- Foundation of a 200 kg twin-screw lift; it sets all axes parallel. Datum: lift axis, mm.
- Rests on two 15 mm wide bearers at x = ±120, with M8 threads at y = ±68 and 6 mm dowels at y = -52. They are notched for a belt, and touch the plate only from 42 to 80 mm on each side of y = 0.
- Screw housings at (±75, 0): spigot 44 x 11, four M5 on 54. Worst load: 2.1 kN on one.
- Guide rods, 20 diameter with M8 end threads, at (±75, ±68).
- Gearbox shaft at (-163.6, 0), adjustable ±4 in x; its plate takes M6 at ±21, ±44 from the shaft. Pulley and screw heads below it span 46.
- Belt idler on an M8 screw at (0, -56.5), adjustable ±4 in y.
- Camera lens, 28 diameter, at the centre; lamp ring below, M3 at (±26, 0).
- Brackets: M4 at (±10, -34), (112, 28) and (112, 48).
- Light; 200 a year.

Everything that must stand parallel sits on one plate, so it is 15 mm 6061-T6, cut to outline and then milled and bored in one clamping. The 331 x 180 blank weighs 2.4 kg; steel would weigh 7.0.

Along x, the loaded screw is 45 mm from its bearer, which makes at most 2.1 kN x 45 mm = 95 Nm. Across the bores, 118 mm of width remains, and the stress is about 21 MPa. The plate also bends along y, over the bearer's notch: half the load, 1.05 kN, x 61 mm to the middle of the bearer's contact makes 64 Nm. Between the lens hole and the plate's end, 63 mm of width remains beside the bore, and the stress is about 27 MPa. 6061-T6 yields at about 240 MPa. The thickness also holds the 11 mm spigots and gives the M5 screws their thread.

The housings get 44 mm H7 bores. The rods stand in 20 mm seats, 3 mm deep, with 9 mm holes for screws from below. One dowel has a round hole and the other a slot along x, so spacing errors don't jam it.

At the gearbox end, a 52 mm wide fork lets the gearbox slide with its pulley on. The idler has a slot with 8 mm of travel, and the lens a 40 mm hole.

The part in CadQuery (millimetres):

```python
"""Lift base."""

import math
import cadquery as cq

BEARER_X, BEARER_BOLT_Y, BEARER_DOWEL_Y = 120, 68, 52
LIFT_BASE_T = 15
SCREW_X, ROD_Y, ROD_D, ROD_SINK = 75, 68, 20, 3
HOUSING_SPIGOT = 44
HOUSING_PCD = 54
SCREWS_AT = [(-SCREW_X, 0), (SCREW_X, 0)]
RODS_AT = [(x, y) for x in (-SCREW_X, SCREW_X) for y in (-ROD_Y, ROD_Y)]
BEARER_BOLTS = [(x, y) for x in (-BEARER_X, BEARER_X) for y in (-BEARER_BOLT_Y, BEARER_BOLT_Y)]
BEARER_DOWELS = [(s * BEARER_X, -BEARER_DOWEL_Y) for s in (-1, 1)]  # the first in a hole, the second in a slot
MOTOR_BELT_C = 88.6
IDLER_Y = -56.5
BELT_TAKE_UP = 4
LIFT_MOTOR_X = -SCREW_X - MOTOR_BELT_C
MOTOR_PLATE, MOTOR_FORK, MOTOR_CLAMPS = (66, 108), 52, [(x, y) for x in (-21, 21) for y in (-44, 44)]
LENS_HOLE = 40
CAMERA_FOOT = [(-10, -34), (10, -34)]
RING_SCREWS = [(-26, 0), (26, 0)]
FLAG_Y = 38
LIMIT_FOOT_X = 112
CLEAR = {3: 3.4, 4: 4.5, 5: 5.5, 6: 6.6, 8: 9, 12: 13.5}
DOWEL_D = 6
SIDES = (-1, 1)
LEAD_IN = 0.5


def ring(pcd, count, start=45, centre=(0, 0)):
    turns = [math.radians(start + 360 * k / count) for k in range(count)]
    return [(centre[0] + pcd / 2 * math.cos(a), centre[1] + pcd / 2 * math.sin(a)) for a in turns]


def ears(x, reach, y=0):
    return [(x, y + s * reach) for s in SIDES]


def top(body):
    return body.faces(">Z").workplane(origin=(0, 0, 0))


HOUSING_SCREWS = [p for c in SCREWS_AT for p in ring(HOUSING_PCD, 4, centre=c)]
CLAMP_SCREWS = [(LIFT_MOTOR_X + x, y) for x, y in MOTOR_CLAMPS]
DOWEL_SLOT = (3, DOWEL_D + 0.1)
LIMIT_FOOT = ears(LIMIT_FOOT_X, 10, FLAG_Y)

t, tongue, wide = LIFT_BASE_T, LIFT_MOTOR_X - 37, MOTOR_PLATE[1] / 2
# corners of the upper half (x, y, radius)
half = [(BEARER_X + 10, 90, 8), (-BEARER_X - 10, 90, 8), (-BEARER_X - 10, wide, 10), (tongue, wide, 8), (tongue, MOTOR_FORK / 2, 3), (LIFT_MOTOR_X + 29, MOTOR_FORK / 2, 6)]
corners = [(x, y) for x, y, r in half] + [(x, -y) for x, y, r in half[::-1]]
base = cq.Workplane("XY").polyline(corners).close().extrude(t)
for x, y, r in half:
    base = (
        base.edges("|Z")
        .filter(lambda e: abs(e.Center().x - x) < 0.01 and abs(abs(e.Center().y) - y) < 0.01)
        .fillet(r)
    )

# the idler slides to tension the link belt
base = top(base).pushPoints([(0, IDLER_Y)]).slot2D(2 * BELT_TAKE_UP + CLEAR[8], CLEAR[8], 90).cutThruAll()
base = top(base).pushPoints(BEARER_DOWELS[1:]).slot2D(sum(DOWEL_SLOT), DOWEL_SLOT[1]).cutThruAll()

for spots, d in ((SCREWS_AT, HOUSING_SPIGOT), ([(0, 0)], LENS_HOLE), (BEARER_BOLTS, CLEAR[8]), (BEARER_DOWELS[:1], DOWEL_D), (CLAMP_SCREWS, 6), (HOUSING_SCREWS, 5),
                 (CAMERA_FOOT + LIMIT_FOOT, 4), (RING_SCREWS, 3)):
    base = top(base).pushPoints(spots).hole(d)
base = top(base).pushPoints(RODS_AT).cboreHole(CLEAR[8], ROD_D, ROD_SINK)

# lead-ins at the mouths of the spigot holes, the rod sinks and the dowel hole
base = (
    base.faces(">Z")
    .edges("%CIRCLE")
    .filter(lambda e: abs(abs(e.Center().x) - SCREW_X) < 0.01)
    .chamfer(LEAD_IN)
)
base = (
    base.faces("<Z")
    .edges(cq.selectors.NearestToPointSelector((*BEARER_DOWELS[0], 0)))
    .chamfer(LEAD_IN)
)

result = base
```
